The fixed half of an oven door's latch; 400 a year.

Datum: the latch spindle's axis where it crosses the cabinet's front plane; x right, y back, z up, in mm.
- A cam on the spindle swings a quarter turn, from pointing right to pointing up. It is 16 wide and 5 thick, and reaches 34 from the axis. Its front edge is rounded.
- With the door shut, the cam's front face is at y 22. The door must be drawn in by its last 5 as the handle turns.
- Latched, the door's seal springs pull the cam forward with 40 N, and must not turn it back.
- If the door is ajar by more than that, up to about 25, the handle must not reach upright.
- Mounting: a flat face at y 56.5, with M4 threads at z 56, x 4 and 16.
- Near a hot chamber, and touched by users' sleeves.

Ramp, resting place and lock-out can all be bends in one strip, so I fold the keeper from 304, 3 mm thick and 32 mm wide. It needs no coating that the cam would rub off. The edges are tumbled smooth.

The ramp is 17 mm long and leans by 20°, so it draws the door in by 17 x sin 20° = 5.8 mm, less what the bends round off. Above it the strip runs upright at y 22. This land is square to the springs' pull, so the pull can't turn the cam.

Ahead of the ramp, a flat guard runs forward to y -2 at a height of 10 mm. The sideways cam, whose top edge is at 8 mm, passes below it. If the door is ajar by more than the ramp can draw in, the rising cam strikes the guard.

From the land a web leads back to the foot and its two screws. The pull's lever to the screws is about 26 mm. Across their two holes, 23 mm of width is left: 40 x 26 / 34.5 mm³ = 30 MPa.

CAD program (CadQuery, mm):

```python
"""Keeper. The origin is at the spindle's height and the cabinet's front, in the middle of the strip's width, 8 mm right of the spindle. The cam climbs the ramp and draws the door in by its last 5 mm.

While the door stands further out, the cam strikes the guard ahead of the ramp, and the handle can't be turned upright."""

import math

import cadquery as cq

CLEAR = {3: 3.4, 4: 4.5, 5: 5.5, 6: 6.6}
MOUTH_Y = 48
FLANGE_T = 5
LIP_ROOM = 6  # from the back of the flange round the chamber's mouth to the sheet that carries the keeper
FRAME_Y = MOUTH_Y + FLANGE_T + LIP_ROOM
CAM_Y = 22
KEEPER_X, KEEPER_WEB, KEEPER_SCREW_Z, KEEPER_TOP = 8, 41, 56, 64  # from the spindle
KEEPER_T, KEEPER_W, KEEPER_SCREW_XS, KEEPER_DOUBLER_T = 3, 32, (4, 16), 2.5
KEEPER_SEAT = FRAME_Y - KEEPER_DOUBLER_T
RAMP_Z, RAMP_L, RAMP_ANGLE, GUARD_Y = 26, 17, 20, -2

ramp = math.radians(RAMP_ANGLE)
tip_y = CAM_Y - RAMP_L * math.sin(ramp)
tip_z = RAMP_Z - RAMP_L * math.cos(ramp)

# Corners of the folded sheet's two sides, as (y, z)
front = [(tip_y, tip_z), (CAM_Y, RAMP_Z), (CAM_Y, KEEPER_WEB), (KEEPER_SEAT, KEEPER_WEB)]
back = [
    (tip_y - KEEPER_T * math.tan((math.pi / 2 - ramp) / 2), tip_z + KEEPER_T),
    (CAM_Y - KEEPER_T, RAMP_Z + KEEPER_T * math.tan(ramp / 2)),
    (CAM_Y - KEEPER_T, KEEPER_WEB + KEEPER_T),
    (KEEPER_SEAT - KEEPER_T, KEEPER_WEB + KEEPER_T),
]
section = [
    (GUARD_Y, tip_z),
    *front,
    (KEEPER_SEAT, KEEPER_TOP),
    (KEEPER_SEAT - KEEPER_T, KEEPER_TOP),
    *back[::-1],
    (GUARD_Y, tip_z + KEEPER_T),
]
part = cq.Workplane("YZ").polyline(section).close().extrude(KEEPER_W / 2, both=True)

# Bends: inside radius KEEPER_T, outside radius twice that
inside = [back[0], back[1], front[2], back[3]]
outside = [front[0], front[1], back[2], front[3]]
for corners, r in ((inside, KEEPER_T), (outside, 2 * KEEPER_T)):
    for y, z in corners:
        part = part.edges(cq.selectors.NearestToPointSelector((0, y, z))).fillet(r)

# Screw holes
screws = (
    cq.Workplane("XZ", origin=(0, KEEPER_SEAT, 0))
    .pushPoints([(x - KEEPER_X, KEEPER_SCREW_Z) for x in KEEPER_SCREW_XS])
    .circle(CLEAR[4] / 2)
    .extrude(KEEPER_T)
)

result = part.cut(screws)
```
